Design the swinging arm that carries one driven wheel of a small indoor AGV; each vehicle needs a right and a left, ten arms a year. Measured from the wheel axle, the parallel pivot is 130 mm ahead, in a fork 29.3 mm wide, with two pressed bushes of 16 mm outside diameter, 10 mm length and 2 mm flanges. An upright stop post stands 92 mm behind the axle; a spring seat with an 18 mm pilot is pressed in there and pushes down with 117 N. The right-angle reducer is 60 mm round, with a 40 mm spigot 3 mm long and four M5 threads on a 52 mm circle, and the wheel hub begins 11 mm outboard of its face. The tyre presses with up to 290 N, and peak wheel torque is 30 N m. The base plate lies 35 mm below the axle, open for 76 mm fore and aft of it; 8 mm rubber buffers stop the arm, and the wheel must move 8 mm each way.

Only 11 mm separate the reducer's face from the hub, so the arm cannot simply be a thick plate in front of the reducer. I mill it from 25 mm 6061-T6 and sink the reducer into a 61 mm pocket. An 8 mm web remains in front of the face and leaves 3 mm to the hub. The four screws are countersunk to stay inside that gap.

The 25 mm thickness takes both 10 mm bushes, and with their flanges leaves 0.3 mm of play in the fork. Milling lets the reducer's seat and the pivot bore be cut in one set-up, which keeps axle and pivot parallel.

The tail is 24 mm high. Over the 8 mm buffer that leaves 35 − 12 − 8 = 15 mm of travel at the post, or about 8 mm at the wheel. Its 18 mm hole leaves 3.5 mm of wall each side. The outline is symmetrical about the axle line and the hole has a lead-in at both edges, so the same arm, turned over, serves on the left.

The model, in build123d:

```python
"""Rocker."""

import math
from build123d import *

ROCKER_T = 25
ROCKER_WEB = 8
ROCKER_R = 38
ARM_H = 44
TAIL_H = 24
TAIL_END = 110
TAIL_HOLE = 18
REDUCER_POCKET = 61
REDUCER_SPIGOT = 40
REDUCER_PCD = 52
SPIGOT_DEPTH = 4
SHAFT_WAY = 30
PIVOT_Y = -130
BUSH_D = 16
STOP_POST_Y = 92
CLEAR = {3: 3.4, 4: 4.5, 5: 5.5, 6: 6.6, 8: 9, 10: 11}
SINK, LEAD_IN = 2.24, 0.5
DOWN = (0, 0, -1)
RIGHT = (1, 0, 0)
LEFT = (-1, 0, 0)
SIDES = (1, -1)
UNDER = (Align.CENTER, Align.CENTER, Align.MAX)


def seat(at, way=DOWN):
    """The place of a screw or hole that enters at a point and runs that way."""
    return Plane(at, z_dir=-Vector(way)).location


def square(pitch_x, pitch_y=None):
    return [(i * pitch_x / 2, j * (pitch_y or pitch_x) / 2) for i in SIDES for j in SIDES]


def bolt_circle(d):
    return square(d / math.sqrt(2))


REDUCER_HOLES = [seat((ROCKER_T, y, z), LEFT) for y, z in bolt_circle(REDUCER_PCD)]


def holes(places, d, depth):
    with Locations(*places):
        Cylinder(d / 2, depth, align=UNDER, mode=Mode.SUBTRACT)


def cleared(places, size, depth):
    holes(places, CLEAR[size], depth)


def countersunk(places, size, depth):
    cleared(places, size, depth)
    with Locations(*places):
        Cone(CLEAR[size] / 2, SINK * size / 2, (SINK * size - CLEAR[size]) / 2, align=UNDER, mode=Mode.SUBTRACT)


def lead_in(places, d, size=LEAD_IN):
    with Locations(*places):
        Cone(d / 2, d / 2 + size, size, align=UNDER, mode=Mode.SUBTRACT)


def fitted(places, d, depth):
    """A reamed or bored seat with its lead-in."""
    holes(places, d, depth)
    lead_in(places, d)


def rocker_outline():
    with BuildSketch(Plane.YZ) as outline:
        Circle(ROCKER_R)
        SlotCenterPoint((PIVOT_Y / 2, 0), (PIVOT_Y, 0), ARM_H)
        Rectangle(TAIL_END, TAIL_H, align=(Align.MIN, Align.CENTER))
        fillet(outline.vertices().filter_by_position(Axis.X, -ROCKER_R, ROCKER_R), 20)
    return outline.sketch


with BuildPart() as rocker:
    extrude(rocker_outline(), ROCKER_T, dir=RIGHT)
    axle, pivot = seat((0, 0, 0), RIGHT), seat((0, PIVOT_Y, 0), RIGHT)
    fitted([axle], REDUCER_POCKET, ROCKER_T - ROCKER_WEB)
    fitted([axle * Pos(0, 0, ROCKER_WEB - ROCKER_T)], REDUCER_SPIGOT, SPIGOT_DEPTH)
    holes([axle], SHAFT_WAY, ROCKER_T)
    fitted([pivot, seat((ROCKER_T, PIVOT_Y, 0), LEFT)], BUSH_D, ROCKER_T)
    countersunk(REDUCER_HOLES, 5, ROCKER_WEB)
    fitted([seat((ROCKER_T / 2, STOP_POST_Y, s * TAIL_H / 2), (0, 0, -s)) for s in SIDES], TAIL_HOLE, TAIL_H)  # led in from both edges: turned over, it serves on the left

result = rocker.part
```
